In a small belt-driven stage, a NEMA 17 stepper hangs shaft down over a flat plate, and this part holds it there. The motor has a 22 mm pilot, four M3 threads on a 31 mm square and a shaft 24 mm long; the plate has four holes on the same square. A 16 mm pulley on the shaft drives a 6 mm belt whose middle runs 7.5 mm above the plate and leaves to one side. The belt is endless and is hung on the pulley before the motor is lowered into place. It pulls on the shaft with 50 N. Each stage has two such drives, which makes 1,200 stands a year.

Because the belt is already on the pulley, the stand can't be a closed ring. I make it a 42 mm square block with a 22.1 mm bore for the pilot and a 17 mm wide opening from the bore out through one side, over the full height. Pulley and belt come down through it together, and the belt leaves the same way.

The height is 25 mm, so the 24 mm shaft ends 1 mm above the plate. Four 3.4 mm holes run right through, and long screws from under the plate clamp plate, stand and motor in one stack. Between the bore and the screw holes 9 mm of aluminium remains, ample for 50 N.

The block is milled in two set-ups. The bore has a small lead-in at the top, where the pilot enters.

The part in build123d (millimetres):

```python
"""Motor stand. The belt, hung on the motor's pulley, comes down through its open side and leaves it toward -x."""

import math
from build123d import *

MOTOR_PITCH = 31
MOTOR_PILOT = 22
STAND_W = 42
STAND_H = 25
LEAD = 0.3
SQUARE = [(i, j) for i in (-0.5, 0.5) for j in (-0.5, 0.5)]
MOTOR_HOLES = [(i * MOTOR_PITCH, j * MOTOR_PITCH) for i, j in SQUARE]
CENTRE = [(0, 0)]
ADD = Mode.ADD
CUT = Mode.SUBTRACT


def about(middle, size):
    return (middle - size / 2, middle + size / 2)


def slab(x, y, z, r=0, mode=ADD, on=Plane.XY, taper=0):
    """A block between the limits x and y, drawn from z[0] to z[1], with corners of radius r."""
    with BuildSketch(on.offset(z[0])) as outline:
        with Locations((sum(x) / 2, sum(y) / 2)):
            Rectangle(abs(x[1] - x[0]), abs(y[1] - y[0]))
        if r:
            fillet(outline.vertices(), r)
    extrude(outline.sketch, amount=abs(z[1] - z[0]), dir=on.z_dir * math.copysign(1, z[1] - z[0]), taper=taper, mode=mode)


def rounds(spots, d, z, mode=ADD, on=Plane.XY):
    with BuildSketch(on.offset(z[0])) as circles:
        with Locations(*spots):
            Circle(d / 2)
    extrude(circles.sketch, amount=z[1] - z[0], dir=on.z_dir, mode=mode)


def holes(spots, d, z, on=Plane.XY):
    rounds(spots, d, z, CUT, on)


def sinks(spots, d, mouth, way, on=Plane.XY, small=1):
    """Countersinks of 90 degrees, d across at the mouth, that run along way (1 or -1) until they are small across."""
    for spot in spots:
        tip = Plane(on.from_local_coords((*spot, mouth)), z_dir=on.z_dir * way)
        add(Solid.make_cone(d / 2, small / 2, (d - small) / 2, tip), mode=CUT)


def seats(spots, d, mouth, depth):
    """Seats with a lead-in."""
    holes(spots, d, (mouth, mouth + depth))
    sinks(spots, d + 2 * LEAD, mouth, math.copysign(1, depth), small=d - 2 * LEAD)


through = (0, STAND_H)
with BuildPart() as stand:
    slab(about(0, STAND_W), about(0, STAND_W), through, 4)
    seats(CENTRE, MOTOR_PILOT + 0.1, STAND_H, -STAND_H)
    slab((-STAND_W, 0), about(0, 17), through, mode=CUT)
    holes(MOTOR_HOLES, 3.4, through)

result = stand.part
```
